This part carries a robot arm's first joint above its mounting plate. Datum: the plate's top face, on the turning axis.

- Plate: 100 mm bore; eight M10 threads on a 140 mm circle, from 22.5° in 45° steps; two 10 mm dowels on that circle at 90° and 270°.
- Joint: a spigot 171.9 mm in diameter enters from above, 16 mm deep, below a mouth at z = 80. It has eighteen radial M6 threads, from 10° in 20° steps, and an 8 mm pin at 0°, all 8 mm below the mouth.
- A rubber band, 16 mm wide and 1 mm thick, covers the screw heads, flush with the joint's 188 mm outside.
- Three leads pass up the middle from a 70 mm hole.
- Tilting 1534 N m and twist 1534 N m; each reaches 3560 N m for an instant if the brakes shut at speed, since the arm's second joint is of the same size and its axis lies level.
- Indoors, IP54; 100 a year.

Everything here is round and concentric, so I turn it from 6061 hollow bar and drill it in a jig. The plate's pilot and the socket are then true to each other.

At the bottom a 99.9 mm pilot, 3 mm high, centres it in the plate. The 12 mm floor takes eight M10 screws, driven from above through the open socket. At 1534 N m the most loaded one gets 2 × 1534 / (8 × 0.07) = 5.5 kN, and at 3560 N m 12.7 kN, about half of what a tightened M10 of grade 8.8 clamps with. The bore inside leaves 2.5 mm beside their heads. Two reamed holes take the dowels: collar and plate are screwed together, reamed for both in one pass, and marked as a pair.

At the top the socket is 172 mm by 16 mm deep, and the spigot seats on a 2.5 mm ledge. Eighteen countersunk holes pass the radial screws. In the worst twist each carries 3560 / 0.086 / 18 = 2.3 kN, or about 115 MPa in an M6. The worst tilting puts up to 2 × 3560 / (18 × 0.086) = 4.6 kN on one, at right angles to that. Together they make 5.1 kN, or about 256 MPa, and even a grade 8.8 screw shears only at about 480 MPa.

The outside is 188 mm, stepped to 186 mm over the top 16 mm for the band. Below the socket the wall is 10.5 mm, and a 70 mm hole passes the leads.

The part in OpenSCAD (millimetres):

```openscad
// Foot collar. z = 0 is the socket's mouth, and the plate's top face is at z = -80.

$fn = 96;
eps = 0.01;

CLEAR = [[3, 3.4], [4, 4.5], [5, 5.5], [6, 6.6], [8, 9], [10, 11], [12, 13.5], [16, 17.5]];
SUNK_HEAD = 2.24;  // ISO 10642 head, in diameters
GAP = 1;  // between a housing's neck and the piece that its output turns
LEAD = 0.5;  // lead-in chamfers
WIDE_SLIP = 0.05;
PIN_PLAY = 0.1;
BAND = 1;  // thickness of the rubber band over each circle of radial screws
SINK = 0.3;  // radial screw heads lie this far under the band

// Large joint
r = 95;  // barrel radius
neck = 108;  // neck face to the branch's axis
socket_r = 86;  // bore that takes the next output flange
socket = 16;  // its depth
radial = [6, 16, 18];  // size, length and number of the countersunk screws round it, which carry torque and bending
dowel = [8, 16, 5];  // size, length and draw thread of the one pin that clocks it
neck_r = r - 1;
band_r = neck_r - BAND;

SHOULDER_Z = 1417;
FOOT_THICK = 36;
FOOT_Z = 1192;
FOOT_BORE = 70;
COLLAR_HIGH = SHOULDER_Z - neck - GAP - FOOT_Z - FOOT_THICK;
COLLAR_FLOOR = 12;
COLLAR_SCREW_R = 70;
COLLAR_SCREWS = 8;
COLLAR_PILOT = 3;
FOOT_DOWEL = [10, 24];
FOOT_PILOT_R = 50;

// Even steps that begin half a step from +x.
function steps(number) = [for (k = [0 : number - 1]) (k + 0.5) * 360 / number];

// Holes through the collar's floor, on the screws' circle.
module floor_holes(angles, d) {
    for (a = angles)
        rotate([0, 0, a])
            translate([COLLAR_SCREW_R, 0, -COLLAR_HIGH - eps])
                cylinder(d = d, h = COLLAR_FLOOR + 2 * eps);
}

// Places round a socket whose mouth is at z = 0, each looking outward.
module radial_places(radius, angles) {
    for (a = angles)
        rotate([0, 0, a])
            translate([radius, 0, -socket / 2])
                rotate([0, 90, 0])
                    children();
}

// Countersunk holes through a socket's wall, and the clocking pin's clearance hole.
module socket_holes() {
    hole_r = lookup(radial[0], CLEAR) / 2;
    start = band_r + SINK;
    sink = SUNK_HEAD * radial[0] / 2 + 2 * SINK;
    depth = start - socket_r + 1;

    radial_places(start, steps(radial[2]))
        rotate_extrude()
            polygon([[0, 0], [sink, 0], [hole_r, hole_r - sink], [hole_r, -depth], [0, -depth]]);

    radial_places(start, [0])
        translate([0, 0, -depth])
            cylinder(d = dowel[0] + PIN_PLAY, h = depth);
}

// Half section (radius, z) of the collar.
module collar_section() {
    floor_z = -COLLAR_HIGH;
    pilot = FOOT_PILOT_R - WIDE_SLIP;
    polygon([
        [FOOT_BORE / 2, floor_z - COLLAR_PILOT],
        [pilot - LEAD, floor_z - COLLAR_PILOT],
        [pilot, floor_z - COLLAR_PILOT + LEAD],
        [pilot, floor_z],
        [neck_r, floor_z],
        [neck_r, -socket],
        [band_r, -socket],
        [band_r, 0],
        [socket_r + LEAD, 0],
        [socket_r, -LEAD],
        [socket_r, -socket],
        [socket_r - 2.5, -socket],
        [socket_r - 2.5, floor_z + COLLAR_FLOOR + 3],
        [socket_r - 5.5, floor_z + COLLAR_FLOOR],
        [FOOT_BORE / 2, floor_z + COLLAR_FLOOR]
    ]);
}

module collar() {
    difference() {
        rotate_extrude($fn = 360) collar_section();
        floor_holes(steps(COLLAR_SCREWS), lookup(10, CLEAR));
        floor_holes([90, 270], FOOT_DOWEL[0]);
        socket_holes();
    }
}

collar();
```
